- Spreads the pull of an M16 stainless tie rod over soft buoyancy foam and keeps the rod in the middle of its hole.
- The foam has a 32 mm through hole, with a flat-bottomed well 90 mm across and 60 mm deep at its mouth.
- An M16 lock nut, 24 mm across flats, sits on top and must stay below the foam's surface with the rod's end, which is 33 mm above the well's floor.
- Pull in service: 1.5 kN per rod.
- It stays in sea water for years, in contact with the rod.
- 120 a year.

Foam sets the diameter. A flange of 84 mm fills the well but for 3 mm all round, which leaves room for the coating and for lifting it out. It bears on about 4,700 mm² outside the hole, so 1.5 kN presses with 0.3 MPa.

At 8 mm thick the flange hardly bends. Its rim stands out 30 mm from the nut, which gives about 13 MPa.

Below it a spigot of 31.2 mm diameter and 10 mm length drops into the 32 mm hole. The 17 mm bore then holds the rod central, so its thread can't saw at the foam.

Flange, spigot and bore share one axis, so it is turned from bar. The material is 316, like the rod, to avoid a galvanic pair, and it is passivated. A small chamfer on the spigot's end keeps it from cutting the foam as it goes in.

CAD program (build123d, mm):

```python
"""Foam washer. Its spigot centres the tie rod in the foam."""

from build123d import *

ROD_HOLE = 32
WELL_D = 90
WASHER_T = 8


def outline(*corners):
    """A polygon; a corner with a third number is rounded to that radius."""
    with BuildSketch() as sketch:
        Polygon(*[c[:2] for c in corners], align=None)
        for x, y, *radius in corners:
            if radius:
                fillet(sketch.vertices().sort_by_distance((x, y, 0))[0], radius[0])
    return sketch.sketch


def turned(*profile, mode=Mode.ADD):
    """Revolves corners (radius, z) about the z axis."""
    revolve(Plane.XZ * outline(*profile), Axis.Z, mode=mode)


r, spigot, bore = WELL_D / 2 - 3, ROD_HOLE / 2 - 0.4, 8.5
with BuildPart() as washer:
    turned((bore, -10), (spigot - 1, -10), (spigot, -9), (spigot, 0), (r, 0), (r, WASHER_T - 1), (r - 1, WASHER_T), (bore, WASHER_T))

result = washer.part
```
